- Slurry runs over the flat sheet cover of a grinder's table. The cover has a 146 mm opening for the chuck's spindle, and this part keeps the water from running in.
- Datum: the cover's top face and the chuck's axis. The cover is 2 mm stainless sheet.
- Inside the opening: a fixed housing of 120 mm, level with the cover, and above it a turning shaft flange of 106 mm.
- Overhead: the chuck's base, turning at up to 300 rpm. Its underside is 25 mm above the cover. A skirt with a bore of 238 mm hangs from its rim to 9 mm above the cover.
- The part stays with the cover and must touch nothing that turns.
- Wet with deionised water and silicon slurry, rinsed daily.
- Quantity: 40 a year.

A standing rim round the opening is enough, because the chuck's skirt already shields it from direct spray. Together they make a labyrinth without a rubbing seal.

The collar is 21 mm high. That leaves 4 mm under the turning base, and its top stands 12 mm above the skirt's lower edge, so spray that comes in under the skirt has no straight level path into the opening. Water lying on the cover would have to rise 21 mm to get in.

I saw it from 304 tube, 150 mm outside with a 2 mm wall. The bore of 146 mm continues the cover's opening without a ledge and clears the housing by 13 mm all round. The wall is as thick as the cover, which makes the tight weld at its foot easy. Drawing such a rim out of the sheet would need a press tool, which 40 pieces a year don't pay for.

CAD program (CadQuery, mm):

```python
"""Cover collar."""

import cadquery as cq

HEAVY_SHEET = 2
CHUCK_BASE_Z = 830
COVER_Z = 805
COLLAR_D = 150

result = (
    cq.Workplane("XY")
    .circle(COLLAR_D / 2)
    .circle(COLLAR_D / 2 - HEAVY_SHEET)
    .extrude(CHUCK_BASE_Z - COVER_Z - 4)
)
```
